The base is one half of a toy's foot gearbox; a cover closes it on a lengthwise seam. Two per toy, 200,000 a year.

Origin: centre of the motor's front face; x forward along the shaft, y up, z from the seam into the base.
- Motor: 25 mm long, 20.1 mm wide, flats 15.1 mm apart above and below, front boss 6.1 mm.
- Three steel pins, 2 mm, reach z 9 at (12.5, 0), (21.4, 4.5) and (31.3, 5.2). Their gears end at z 1.5, 4.1 and 6.7; radii 7, 7.8 and 7.8 mm.
- Axle: 2 mm, at (34.5, −3.5), turning at 138 rpm with a gear of 7.1 mm radius; its collar reaches z 7.3. A wheel begins at z 10.3.
- Shoe: 3.6 mm holes at (−6, 0) from z 11.6 and (15, 6.5) from z 9.2. A post of the shoe runs past the box at (4.2, −7.1), 4.9 mm thick at the seam.
- Cover screws: 2.3 mm, at (4.7, 6.8) and (20.6, −6.6), 5.9 mm into the base.

Peak axle torque is 63 mN m. Keep out hair; grease inside.

The axle runs straight in the plastic, with grease, so I choose nylon. It is tough in a drop and wears well against steel. At 63 mN m the last gear pushes with 63 / (6.75 × cos 20°) = 9.9 N, so a 1.3 mm wall is enough.

One moulding holds motor and all four axes, which keeps the gear distances independent of the shoe. The pins sit in blind bores of 1.98 mm, a light press that holds them while the gears are loaded. Bosses of different heights end 0.15 mm short of each gear and set its place along its pin.

The wall follows the gears with 0.35 mm of room at the seam, or 0.25 mm round the first gear; the draft narrows it to 0.27 mm at the last gear. Round the axle a hub runs out to z 10, so 0.3 mm stays open toward the wheel, and 0.6 mm when the axle has slid until its collar meets the floor. A loose hair can still wind round the axle there, and past a plain bore it would get into the box too: it is 0.05 to 0.1 mm thick, and the bore leaves 0.1 mm all round the axle, or 0.2 mm on one side when the axle lies against the other.

So the hub is 6 mm wide and takes a felt ring, 4 mm across and 1 mm thick, in a pocket at its outer end, with a 1.8 mm hole that hugs the axle: it is 0.1 mm tight all round, and still touches when the axle lies 0.1 mm to one side. This leaves 1.1 mm of bore behind the lead-in, which bears 9.9 / (2 × 1.1) = 4.5 MPa at most; greased nylon stands that at 138 rpm. I ask the cover's designer for the same hub, pocket and ring.

Half a cradle grips the motor. Two 3.5 mm pegs with tapered tips locate the box in the shoe.

An even wall would not clear the shoe's post: the wall round the first gear and the post would have radii of 8.55 + 2.45 = 11.00 mm, but their centres are 10.92 mm apart, so they would overlap by 0.07 mm. So the outside of the wall is hollowed along the post, to a radius of 2.65 mm at the seam. This leaves 0.2 mm of air and 10.92 − 2.65 − 7.25 = 1.02 mm of wall, or 0.98 mm at the floor, since the hollow widens outward by 1° of draft. I ask the cover's designer for the same hollow.

The part in build123d (millimetres):

```python
"""Gearbox base, drawn in its place in the shoe: x along the motor's shaft, toward the heel, y up from the floor, and the base from the seam toward -z. The motor's front face is centred at (-7, 13.5, 0)."""

import math
from build123d import *

DRAFT = 0.7
PIN_DRAFT = 0.55
SHUT_DRAFT = 3  # the edges of windows, along which cavity and core shut on each other
PLAY, GLUE, TIGHT, LEAD_IN = 0.1, 0.05, 0.04, 0.4
FAR = 50
PILOT_D = 1.85
CLEAR_D = 2.5
BOSS_D = 5
PILOT_DEEP = 7.4
step_from = lambda at, reach, angle: (at[0] + reach * math.cos(math.radians(angle)), at[1] + reach * math.sin(math.radians(angle)))
MODULE = 0.5
SHIFT = 0.35
PIN_D = 2
MESH_IN = 0.05  # the pins stand closer by this, since the load parts the gears by the play of their bores; the axle stands further off, since the floor lifts it
PINION_TEETH = 10
GEAR_TEETH = 30
OUTPUT_TEETH = 27
TYRE_D = 20
WHEEL_FROM = 10.3
MOTOR_D = 20.1
MOTOR_FLATS = 15.1
MOTOR_L = 25
MOTOR_BOSS = (6.1, 1.6)
MOTOR_AT = (-7, 13.5)
STAGE, LAST_STAGE = MODULE * (PINION_TEETH + GEAR_TEETH) / 2 - MESH_IN, MODULE * (PINION_TEETH + OUTPUT_TEETH) / 2 + MESH_IN
CROWN_AT, TRAIN_ANGLES = step_from(MOTOR_AT, 12.5, 0), [27, 4]
SECOND_AT = step_from(CROWN_AT, STAGE, TRAIN_ANGLES[0])
THIRD_AT = step_from(SECOND_AT, STAGE, TRAIN_ANGLES[1])
TRAIN_ANGLES.append(-math.degrees(math.asin((THIRD_AT[1] - TYRE_D / 2) / LAST_STAGE)))  # the axle lies behind the third gear, since the body leans back in its play
AXLE_AT = step_from(THIRD_AT, LAST_STAGE, TRAIN_ANGLES[2])
CROWN_ROOT = 2.75
CROWN_DISC = 1.25
CROWN_SPAN = (-1.5, 4.15)
CROWN_TOOTH = ((5.9, 0.19, 0.48), (6.9, 0.11, 0.71))  # radius, and half its width at tip and root
CROWN_FLOAT, GEAR_FLOAT, MOTOR_PLAY, THRUST_PAD_D = 0.05, 0.15, 0.05, 2.4  # in the cover, the crown backs on its seat and on a pad behind the mesh: contact ratio 1.15 at least
GEAR_T = 2
GEAR_PINION_L = 2.9
GEAR_HUB = 0.4
SECOND_Z = -1.2
THIRD_Z = -3.8
BOX_INSIDE, BOX_WALL, BOX_BOSS_D, BOX_PIN_FROM, BOX_PIN_L = {1: 4.8, -1: 7.6}, 1.3, 3.8, -9, 16
BOX_SCREWS, BOX_PEGS, BOX_PEG_D, CRADLE_END = ((-2.3, 20.3), (13.6, 6.9)), ((-13, 13.5, 11.6), (8, 20, 9.2)), 3.5, -19
HUB_D, HUB_END, FELT_D, FELT_T = 6, WHEEL_FROM - 0.3, 4, 1  # the axle's hub, and in its end a felt ring that keeps out hair
SHOE_TIE, SHOE_TIE_D = (-2.8, 6.4), 4.9  # the shoe's post that runs past the box, and its thickness at the seam


def grown(points, by):
    """An outline moved outward all round."""
    turn = math.copysign(by, sum(a[0] * b[1] - a[1] * b[0] for a, b in zip(points, [*points[1:], points[0]]))) * (1 if by >= 0 else -1)
    out = []
    for a, b, c in zip([points[-1], *points], points, [*points[1:], points[0]]):
        u, v = (Vector(q[1] - p[1], p[0] - q[0]).normalized() for p, q in ((a, b), (b, c)))
        move = (u + v) * (turn / (1 + u.dot(v)))
        out.append((b[0] + move.X, b[1] + move.Y, *b[2:]))
    return out


def block(points, z0, z1, draft=DRAFT, radius=0.0):
    """A prism on a polygon at z0 that narrows toward z1 by its draft; a negative draft widens it."""
    shrink = abs(z1 - z0) * math.tan(math.radians(draft))
    wires = [Wire.make_polygon([(p[0], p[1], z) for p in grown(points, -by)]) for z, by in ((z0, 0), (z1, shrink))]
    if radius:
        wires = [w.fillet_2d(radius - by, w.vertices()) for w, by in zip(wires, (0, shrink))]
        return Solid.make_loft(wires, ruled=True)
    low, high = ([Vector(p[0], p[1], z) for p in grown(points, -by)] for z, by in ((z0, 0), (z1, shrink)))
    flanks = [Face(Wire.make_polygon([low[k - 1], low[k], high[k], high[k - 1]])) for k in range(len(low))]
    return Solid(Shell([*map(Face, wires), *flanks])).fix()


def slab(x0, x1, y0, y1, z0, z1, draft=DRAFT, radius=0.0):
    return block([(x0, y0), (x1, y0), (x1, y1), (x0, y1)], z0, z1, draft, radius)


def lean_over(height):
    """How far a window's edge leans in over its height."""
    return height * math.tan(math.radians(SHUT_DRAFT))


def post(x, y, d, z0, z1, draft=DRAFT):
    """A round post of diameter d at z0 that narrows toward z1 by its draft."""
    base = Plane((x, y, z0), x_dir=(0.6, 0.8, 0), z_dir=(0, 0, z1 - z0))
    return Solid.make_cone(d / 2, d / 2 - abs(z1 - z0) * math.tan(math.radians(draft)), abs(z1 - z0), base) if draft else Solid.make_cylinder(d / 2, abs(z1 - z0), base)


def peg(x, y, d, z0, z1, draft=DRAFT):
    """A post with a lead-in at its tip."""
    shoulder = z1 - math.copysign(LEAD_IN, z1 - z0)
    tip_d = d - 2 * abs(shoulder - z0) * math.tan(math.radians(draft))
    return post(x, y, d, z0, shoulder, draft).fuse(post(x, y, tip_d, shoulder, z1, 45))


def mouth(x, y, d, z, side):
    """The lead-in of a hole that begins at z and runs toward side."""
    return post(x, y, d + 2 * (LEAD_IN + PLAY), z - side * PLAY, z + side * (LEAD_IN + PLAY), 45)


def rod(d, a, b):
    way = Vector(b) - Vector(a)
    return Solid.make_cylinder(d / 2, way.length, Plane(a, x_dir=way.cross(Vector(0, 0, 1)), z_dir=way))


def boss(x, y, z0, side, d=BOSS_D):
    return post(x, y, d, z0, side * FAR, -DRAFT)


def pilot(x, y, z0, side, deep=PILOT_DEEP):
    return post(x, y, PILOT_D, z0 - side * 0.5, z0 + side * deep, PIN_DRAFT)


GEAR_ATS = (CROWN_AT, SECOND_AT, THIRD_AT)
GEAR_SPANS = (CROWN_SPAN, *((z - GEAR_PINION_L, z + GEAR_T + GEAR_HUB) for z in (SECOND_Z, THIRD_Z)))


def motor_room(x0, x1, by, side):
    """The motor's can, grown all round, with draft on its flats."""
    y = MOTOR_AT[1]
    return rod(MOTOR_D + 2 * by, (x0 - 1, y, 0), (x1 + 1, y, 0)) & slab(x0, x1, y - MOTOR_FLATS / 2 - by, y + MOTOR_FLATS / 2 + by, 0, side * 13)


def gear_room(by, z):
    """The room round the gears, grown all round."""
    tips = (CROWN_TOOTH[1][0], *(MODULE * (teeth / 2 + 1 - SHIFT) for teeth in (GEAR_TEETH, GEAR_TEETH, OUTPUT_TEETH)))
    rooms = [post(*at, 2 * (r + 0.35 + by), 0, z) for at, r in zip((*GEAR_ATS, AXLE_AT), tips)]
    corners = [(MOTOR_AT[0] + BOX_WALL, MOTOR_AT[1] - 3.2), (5, MOTOR_AT[1] - 3.2), (10, 7), (11.5, 5.4), (AXLE_AT[0] - 5, 5.4), (24, 14), (14, 22), (MOTOR_AT[0] + BOX_WALL, 22)]
    return rooms[0].fuse(*rooms[1:], block(grown(corners, by), 0, z))


def toward_gears(x, side):
    """All that lies on the gears' side of a face at x that leans."""
    return slab(x, FAR, -FAR, FAR, 0, side * 13, SHUT_DRAFT)


def gearbox_openings(side):
    face, y = MOTOR_AT
    can = motor_room(face - MOTOR_L - 1, face + 0.12, MOTOR_PLAY, side) & toward_gears(face - MOTOR_L - PLAY - lean_over(MOTOR_D / 2), side)
    return [can, rod(MOTOR_BOSS[0] + TIGHT / 2, (face - 1, y, 0), (face + BOX_WALL + 1, y, 0)), rod(MOTOR_D - 5, (face - MOTOR_L - 4, y, 0), (face - 5, y, 0))]


side = -1

(face, y), inside = MOTOR_AT, side * BOX_INSIDE[side]
outside, back = inside + side * BOX_WALL, face - MOTOR_L - 0.2 - BOX_WALL
pin_end = side * PLAY + BOX_PIN_FROM + (BOX_PIN_L if side > 0 else 0)
seats = [span[side > 0] + side * (CROWN_FLOAT if span == CROWN_SPAN and side > 0 else GEAR_FLOAT) for span in GEAR_SPANS]
with BuildPart() as box:
    add(gear_room(BOX_WALL, outside))
    add(post(*SHOE_TIE, SHOE_TIE_D + 4 * PLAY, 0, side * 12, -1), mode=Mode.SUBTRACT)  # hollows the wall along the shoe's post
    add([motor_room(back, face + BOX_WALL, BOX_WALL + 0.1, side) & toward_gears(CRADLE_END, side), motor_room(back, face, BOX_WALL + 0.1, side) & slab(back - 1, face, y - 3, y + 3, 0, side * 13)])
    add([post(*at, BOX_BOSS_D + 0.4, inside, pin_end + side * 0.9) for at in GEAR_ATS] + [post(*AXLE_AT, HUB_D, inside, side * HUB_END)])
    for x, h, z in BOX_PEGS:
        add([post(x, h, BOX_PEG_D + 1.4, side * (z - 0.1), side * (z - 1.3) if x < face else inside, -DRAFT), peg(x, h, BOX_PEG_D, side * (z - 0.1), side * (z + 3))])
    add(gear_room(0, inside).cut(*(boss(x, h, 0, side, BOSS_D - 0.4) for x, h in BOX_SCREWS)), mode=Mode.SUBTRACT)
    add(gearbox_openings(side), mode=Mode.SUBTRACT)
    add([post(*at, BOX_BOSS_D, z, inside + side * 0.3, -DRAFT) for at, z in zip(GEAR_ATS, seats)])
    if side > 0:
        add(post(CROWN_AT[0] - CROWN_TOOTH[0][0], y, THRUST_PAD_D, CROWN_ROOT + CROWN_DISC + 1.5 * CROWN_FLOAT, inside + 0.3, -DRAFT))
    add([post(*at, PIN_D + (GLUE if side > 0 else -TIGHT / 2), pin_end, -side * 3, -PIN_DRAFT * (side > 0)) for at in GEAR_ATS] + [post(*AXLE_AT, PIN_D + 2 * PLAY, 0, side * 12, 0)], mode=Mode.SUBTRACT)
    add([mouth(*at, PIN_D, z, side) for at, z in (*zip(GEAR_ATS, seats), (AXLE_AT, inside))], mode=Mode.SUBTRACT)
    add(post(*AXLE_AT, FELT_D, side * (HUB_END - FELT_T), side * 12, -DRAFT), mode=Mode.SUBTRACT)  # the felt ring's pocket
    add([post(x, h, CLEAR_D, outside + 1, -1, -DRAFT) if side > 0 else pilot(x, h, 0, -1) for x, h in BOX_SCREWS], mode=Mode.SUBTRACT)

result = box.part
```
